Design one finger of a gripper that lifts valves by a 10 mm stem; 600 a year. Its mirror image closes from the other side of y = 0. Origin: rear end of the jaw's seat, x to the rear, z = 0 at the seat's mid-height.

The seat is 10 mm wide and 3 deep, floor at y = 22, from x = 0 to −19.5, with M5 threads at x = −5 and −15. The stem stands along z at x = −71.5, y = 0. It is free only from z = −19.5 to −15.5: a flat bonnet lies below, a round 16 mm nut sits above.

The jaw locks in one position, so the grip comes from spring. The stem must push each finger outward by about 0.5 mm, which gives up to 140 N. Play in the jaw's joints takes about 0.2 mm of this; the other 0.3 mm is spring, nearly all of it in the jaw, its pins and its links. The stem must centre itself. A stop screw and its nut occupy the middle, up to 8 mm either side.

The finger is a stiff arm that must reach under a nut; the spring is in the jaw and its links. Even if it were as slim as its shank all the way from the front screw, 140 N would bend it only 140 × 56.5³ / (3 × 205 000 × 420) = 0.1 mm. It is milled from 42CrMo4, strong enough for the screw holes: at the front one, 140 × 56.5 / 46.4 mm³ gives 170 MPa in bending.

The shank, 8 × 9.85 mm, drops into the 10 mm seat. Its upper edges are chamfered 0.3 mm; the lower ones are drawn sharp and must be broken 0.3 mm too. From there the finger cranks down to an arm 11 × 8 mm, its inner face 19 mm from the middle, well clear of the stop screw. The blade is 3 mm thick, from z = −19 to −16. The metal rises again only 9.5 mm behind the stem's centre, so the nut's 8 mm radius passes.

The vee is 17 mm wide, with its flanks meeting 5.4 mm from the middle. Shut, the pair takes a 9.2 mm round, so a 10 mm stem moves each finger 0.48 mm. The tips stop 0.15 mm short of the middle.

CAD program (build123d, mm):

```python
"""Far finger."""

import math
from build123d import *

EDGE = 0.3  # broken edges and lead-ins
PIVOT_Y = 20
JAW_OUT = 5
JAW_SEAT_DEPTH = 3
JAW_SEAT_END = -6.5
FINGER_SCREW_XS = (-11.5, -21.5)
FINGER_L, FINGER_OUT, ARM_IN = 81, 30, 19
SHANK_IN = PIVOT_Y + JAW_OUT - JAW_SEAT_DEPTH
SHANK_L, SHANK_H, SHANK_CHAMFER = 37, 9.85, 2
HEEL_X, HEEL_CHAMFER = -22, 4
SOLE_Z, BLADE_Z, ARM_Z, LEDGE_Z = -19, -16, -11, -6
RAMP, ARM_ROOT_R = LEDGE_Z - ARM_Z, 1
BLADE_X, KNEE_X, CROOK_X, CROOK_Y, TIP_Y = -62, -61, -52, 9, 9.5
VEE_X, VEE_L, VEE_DEPTH, VEE_R, TIP_GAP = -71.5, 17, 5.4, 3.2, 0.15
M5_CLEAR = 5.5
FINGER_HOLE_XS = tuple(x - JAW_SEAT_END for x in FINGER_SCREW_XS)
FINGER_OUTLINE = [
    (0, FINGER_OUT),
    (KNEE_X, FINGER_OUT),
    (-FINGER_L, TIP_Y),
    (-FINGER_L, TIP_GAP, 0.5),
    (VEE_X - VEE_L / 2, TIP_GAP),
    (VEE_X, VEE_DEPTH, VEE_R),
    (VEE_X + VEE_L / 2, TIP_GAP),
    (BLADE_X, TIP_GAP, 0.5),
    (BLADE_X, CROOK_Y, 6.5),
    (CROOK_X, ARM_IN, 6.5),
    (0, ARM_IN),
]


def outline(points):
    """The face within corner points, rounded where a point has a radius."""
    edges, corners = [], []
    for before, at, after in zip(points[-1:] + points[:-1], points, points[1:] + points[:1]):
        here = Vector(at[:2])
        if len(at) == 2:
            corners.append((here, here))
            continue
        u, v = ((Vector(p[:2]) - here).normalized() for p in (before, after))
        half = math.radians(u.get_angle(v)) / 2
        start, end = (here + w * at[2] / math.tan(half) for w in (u, v))
        edges.append(Edge.make_three_point_arc(start, here + (u + v).normalized() * at[2] * (1 / math.sin(half) - 1), end))
        corners.append((start, end))
    for (_, start), (end, _) in zip(corners, corners[1:] + corners[:1]):
        if (end - start).length > 1e-6:
            edges.append(Edge.make_line(start, end))
    return Face(Wire(edges))


def facing(origin, normal):
    """A place on a face, its z pointing out of the metal."""
    return Plane(origin, z_dir=normal).location


top = SHANK_H / 2
with BuildPart() as finger:
    extrude(Plane.XY.offset(SOLE_Z) * outline(FINGER_OUTLINE), top - SOLE_Z, dir=(0, 0, 1))
    chamfer(finger.faces().sort_by(Axis.Z)[0].edges(), EDGE)
    with BuildSketch(Plane.XZ):  # the crank, seen from the side
        Polygon(
            (0, -top), (0, top), (SHANK_CHAMFER - SHANK_L, top), (-SHANK_L, top - SHANK_CHAMFER),
            (-SHANK_L, LEDGE_Z), (-SHANK_L - RAMP, ARM_Z), (BLADE_X + RAMP, ARM_Z), (BLADE_X, BLADE_Z),
            (-FINGER_L, BLADE_Z), (-FINGER_L, SOLE_Z), (HEEL_X - HEEL_CHAMFER, SOLE_Z),
            (HEEL_X, SOLE_Z + HEEL_CHAMFER), (HEEL_X, -top),
            align=None,
        )
    extrude(amount=-FINGER_OUT, mode=Mode.INTERSECT)
    inside = [(0, BLADE_Z), (ARM_IN, BLADE_Z, ARM_ROOT_R), (ARM_IN, LEDGE_Z), (SHANK_IN, LEDGE_Z), (SHANK_IN, top), (0, top)]
    extrude(Plane.YZ * outline(inside), FINGER_L, dir=(-1, 0, 0), mode=Mode.SUBTRACT)
    with BuildSketch(Plane.YZ):  # breaks the shank's two upper edges
        with Locations((SHANK_IN, top), (FINGER_OUT, top)):
            RegularPolygon(EDGE, 4)
    extrude(amount=-SHANK_L, mode=Mode.SUBTRACT)
    with Locations(*[facing((x, FINGER_OUT, 0), (0, 1, 0)) for x in FINGER_HOLE_XS]):
        Hole(M5_CLEAR / 2)

result = finger.part
```
